Four power leads, each 2.2 mm thick, pass from a servo motor's housing up into its terminal box. The joint between the two castings needs a seal to IP67.

- Terminal box: a recess in its underside, 37.6 x 24.1 mm at its mouth with 4.3 mm corners, 1.5 mm deep, its walls sloping in by 10°.
- Housing: a flat machined face that closes the recess metal to metal.
- Both have a lead window in the middle, 30 x 17 mm with 4 mm corners. Its edges are cast metal, and the leads must not chafe on them.
- The seal must stay in the recess while the box is lowered on to the housing.
- Oil mist and coolant outside.
- 20,000 a year.

The recess fixes the closed height at 1.5 mm, so thickness decides the seal. A 2 mm nitrile sheet is squeezed by 0.5 mm, or 25 %, which leaves some pressure when the sheet is thin or the cast recess deep. Nitrile suits the oil.

The outline is 37 x 23.5 mm, 0.3 mm inside the recess's mouth on each side, which just clears its sloping walls. The opening is 28 x 15 mm, so the rubber stands 1 mm into the window all round and the leads meet rubber before metal. Squeezing makes it bulge further inward, which narrows the leads' way a little.

The flat shape needs no mould: one stroke of a steel-rule die cuts it from self-adhesive sheet. The adhesive on its upper face holds it in the box during assembly.

CAD program (OpenSCAD, mm):

```openscad
// Box gasket. Self-adhesive on its upper face. It stands a little into the window, and keeps the leads off the metal's edges.

$fn = 96;

box_gasket = [37, 23.5];
box_gasket_opening = [28, 15];
box_gasket_r = 4;
box_gasket_t = 2;

eps = 0.01;

module rounded_rectangle(size, r) {
    offset(r = r)
        square([size[0] - 2 * r, size[1] - 2 * r], center = true);
}

module gasket() {
    linear_extrude(height = box_gasket_t)
        difference() {
            rounded_rectangle([box_gasket[1], box_gasket[0]], box_gasket_r);
            rounded_rectangle([box_gasket_opening[1], box_gasket_opening[0]], box_gasket_r);
        }
}

gasket();
```
